Five diaphragm valves share this block; each opens a middle port into a passage that always joins the two ports beside it. Datum: centre of the valve face. The metal bar that clamps its valve face is 198 × 28; the plate on the other face is larger.

Ports, on the opposite face: x = -84 to 84, pitch 12, at y = 6, but the middle of each three at y = 3, with its valve straight behind. Tubes end in flat ferrules 4.2 across. Each diaphragm has a poppet 2 across, pressed with 1.6 N and lifted 0.3, and a bead that seals from radius 2.9 outward.

Clamp screws M2.5, sprung to 240 N: x = -90 to 90, pitch 12, at y = -7.5; x = ±94 and -78 to 78, pitch 12, at y = 9. Dowels of 3 mm pass at (-94, 1.5) and (94, -1). It carries acetonitrile, tetrahydrofuran, pyridine and acid at 62 kPa, 80 at most, at room temperature. 30 a year.

Every liquid touches this block, so it is PTFE; the sprung screws follow its creep. It is milled, its slanted bores are drilled in a jig, and the valve face is lapped last.

Each 0.8 orifice keeps a land 1.27 across, left by a moat 0.3 deep. The 1.6 N press its 0.76 mm² with 2.1 MPa. Two dimples open into the moat, one towards each outer port, so liquid between the outer ports washes round the shut valve. They end at radius 2.55, inside the bead.

From each dimple a 1.2 bore runs at about 45° to below its outer port, 10.5 deep. The block is therefore 14 thick, which leaves room for the 4.5 × 1 ferrule seats. One dowel hole is a slot 4.1 long: over 188 mm, PTFE grows about 0.5 in 20 K.

The model, in build123d:

```python
"""Upper block."""

from build123d import *

ON_FLOOR = (Align.CENTER, Align.CENTER, Align.MIN)
HANGING = (Align.CENTER, Align.CENTER, Align.MAX)
CUT = Mode.SUBTRACT
CLEARANCE = {2.5: 2.9, 3: 3.4, 4: 4.5, 5: 5.5}
ORIFICE_D = 0.8
CHANNEL_OVERRUN = 0.3
MOAT_R, MOAT_DEPTH, MOAT_BALL_D = 1.35, 0.3, 2
DIMPLE_CLEAR_R, DIMPLE_OVER = 0.75, 0.6  # a dimple keeps this far from the valve's axis, and is so much wider than its bore
FERRULE_SEAT = (4.5, 1)
DOWEL_HOLE_D = 3.1
DOWEL_SLOT = 4.1
UPPER_L = 198
UPPER_W = 28
UPPER_T = 14
UPPER_CHANNEL_D, UPPER_CHANNEL_DEPTH = 1.2, 10.5
UPPER_PITCH, UPPER_VALVE_Y, UPPER_PORT_Y = 12, 3, 6
UPPER_PORTS = [((i - 7) * UPPER_PITCH, UPPER_VALVE_Y if i % 3 == 1 else UPPER_PORT_Y) for i in range(15)]
UPPER_VALVES = UPPER_PORTS[1::3]
UPPER_SCREWS = [((i - 7.5) * UPPER_PITCH, -7.5) for i in range(16)] + [(x, 9) for x in (-94, *((i - 6.5) * UPPER_PITCH for i in range(14)), 94)]
UPPER_DOWELS = [(-94, 1.5), (94, -1)]


def at(point, out, across=None):
    """A place at point whose z points along out."""
    return Location(Plane(origin=point, x_dir=across, z_dir=out))


def dowel_holes(dowels, z, depth):
    """A round hole, and a slot that lets the block grow with heat."""
    with BuildSketch(Plane.XY.offset(z)) as holes:
        with Locations(dowels[0]):
            Circle(DOWEL_HOLE_D / 2)
        with Locations(dowels[1]):
            SlotOverall(DOWEL_SLOT, DOWEL_HOLE_D)
    extrude(holes.sketch, -depth, mode=CUT)


def slanted_bore(start, end):
    """Start, way and depth of a bore from a dimple's middle to a point inside the block."""
    return start, (end - start).normalized(), (end - start).length + CHANNEL_OVERRUN


def dimple_at(valve, toward, bore_d):
    """The middle of the dimple on that side of a valve."""
    return Vector(valve) + toward.normalized() * (DIMPLE_CLEAR_R + (bore_d + DIMPLE_OVER) / 2)


UPPER_BORES = [slanted_bore(dimple_at(valve, Vector(port) - Vector(valve), UPPER_CHANNEL_D), Vector(*port, -UPPER_CHANNEL_DEPTH))
               for k, valve in enumerate(UPPER_VALVES) for port in (UPPER_PORTS[3 * k], UPPER_PORTS[3 * k + 2])]
OUTER_PORT_DRILLED = UPPER_T - FERRULE_SEAT[1] - UPPER_CHANNEL_DEPTH + CHANNEL_OVERRUN  # from the ferrule's seat to the slanted bore
size = (UPPER_L, UPPER_W, UPPER_T)
valves = UPPER_VALVES
port_spots = UPPER_PORTS
bores = UPPER_BORES
bore_d = UPPER_CHANNEL_D
screws = UPPER_SCREWS
dowels = UPPER_DOWELS

(length, width, t), dimple_r = size, (bore_d + DIMPLE_OVER) / 2
with BuildPart() as block:
    Box(length, width, t, align=HANGING)
    with Locations(*valves):
        Hole(ORIFICE_D / 2)
    with Locations(*[(x, y, MOAT_BALL_D / 2 - MOAT_DEPTH) for x, y in valves]):
        Torus(MOAT_R, MOAT_BALL_D / 2, mode=CUT)
    with Locations(*[start for start, _, _ in bores]):
        Cone(0, dimple_r, dimple_r, align=HANGING, mode=CUT)
    with Locations(*[(x, y, -t) for x, y in port_spots]):
        Cylinder(FERRULE_SEAT[0] / 2, FERRULE_SEAT[1], align=ON_FLOOR, mode=CUT)
        Cylinder(ORIFICE_D / 2, FERRULE_SEAT[1] + OUTER_PORT_DRILLED, align=ON_FLOOR, mode=CUT)
    for half in (bores[::2], bores[1::2]):
        with Locations(*[at(start, along) for start, along, _ in half]):
            Cylinder(bore_d / 2, half[0][2], align=ON_FLOOR, mode=CUT)
    with Locations(*screws):
        Hole(CLEARANCE[2.5] / 2)
    dowel_holes(dowels, 0, t)

result = block.part
```
